Inside a sealed weeding module, a stereo camera and four lamps look down through a window. They need a common carrier that keeps the camera steady relative to the deck above. Origin: the module's centre.

1. Four pillars hang from the deck, M5 threads at (±60, ±68) mm. Their lower ends are 34 mm above the glass.
2. Camera: 90 × 25 mm and 25 mm deep, lengthwise along x, two M3 threads in its back at x = ±22.5. Its lead leaves upward at the centre, from a USB-C plug in its back whose body may measure 12.35 × 6.5 mm. It must not touch the glass.
3. Lamps: 40 mm across, 16 mm deep, on hollow M12 studs at (±32, ±42).
4. Moving parts pass outside a rectangle of 150 × 170 mm.
5. Camera and lamps weigh 0.2 kg; shocks to 3 g. Stray reflections disturb the camera.

Make 45 a year.

Height is the scarce thing. Of the 34 mm under the pillars the camera takes 25, so the carrier has to be thin and flat. A 3 mm plate leaves 6 mm between camera and glass.

With the plate's own 0.16 kg the load is only 0.36 kg × 3 × 9.81 m/s² = 10.6 N on four pillars, so 3 mm of 5052 is stiff enough without folds. A flat plate also keeps camera and lamps in one plane.

It measures 134 × 150 mm: 7 mm of metal round the centres of the pillar holes, with corners of the same radius, and still well inside the free rectangle. Holes are 5.5 mm for the pillars' screws and 3.4 mm for the camera's. Four holes of 12.2 mm take the lamp studs. The one in the middle passes the camera's lead with its plug on, and measures 16 mm: the largest USB-C plug can be 14 mm across its corners, so a hole like the lamps' would be up to 1.8 mm too narrow.

All of it is laser cut in one pass, with no second operation except black anodising, which keeps lamp light from reflecting into the lenses.

CAD program (build123d, mm):

```python
"""Camera plate; its underside is z = 0. It hangs from the deck that also carries the module's laser aiming heads, so camera and heads keep their calibration when the module's sealed box is taken off"""

from build123d import *

CLEAR = {3: 3.4, 4: 4.5, 5: 5.5, 6: 6.6, 8: 9, 10: 11, 16: 17}
THIN = 3
END_LENGTH = 76
HOOD_H = 62
CAMERA_PILLAR_GRID = (120, 136)
LAMP_GRID = (64, 84)
PLUG_HOLE = 16  # it passes the camera's USB-C plug, up to 14 across its corners
SIDES, THROUGH = (-1, 1), 1000


def corners(w, h, x=0, y=0):
    return [(x + i * w / 2, y + j * h / 2) for i in SIDES for j in SIDES]


def holes(spots, d, depth=THROUGH, plane=Plane.XY):
    with Locations(plane), Locations(*spots):
        Hole(d / 2, depth)


def flat_plate(size, thickness, corner, *patterns, middle=(0, 0)):
    """A plate with round corners on z = 0; each pattern is (spots, diameter)."""
    with BuildPart() as plate:
        with BuildSketch(), Locations(middle):
            RectangleRounded(*size, corner)
        extrude(amount=thickness)
        for spots, d in patterns:
            holes(spots, d)
    return plate.part


HOOD_V = END_LENGTH - HOOD_H / 2
CAMERA_SCREWS = [(side * 22.5, HOOD_V) for side in SIDES]
CAMERA_PILLARS, LAMPS = corners(*CAMERA_PILLAR_GRID), corners(*LAMP_GRID)

size = [span + 14 for span in CAMERA_PILLAR_GRID]

result = flat_plate(size, THIN, 7, (CAMERA_PILLARS, CLEAR[5]), ([(x, 0) for x, _ in CAMERA_SCREWS], CLEAR[3]), (LAMPS, 12.2), ([(0, 0)], PLUG_HOLE))
```
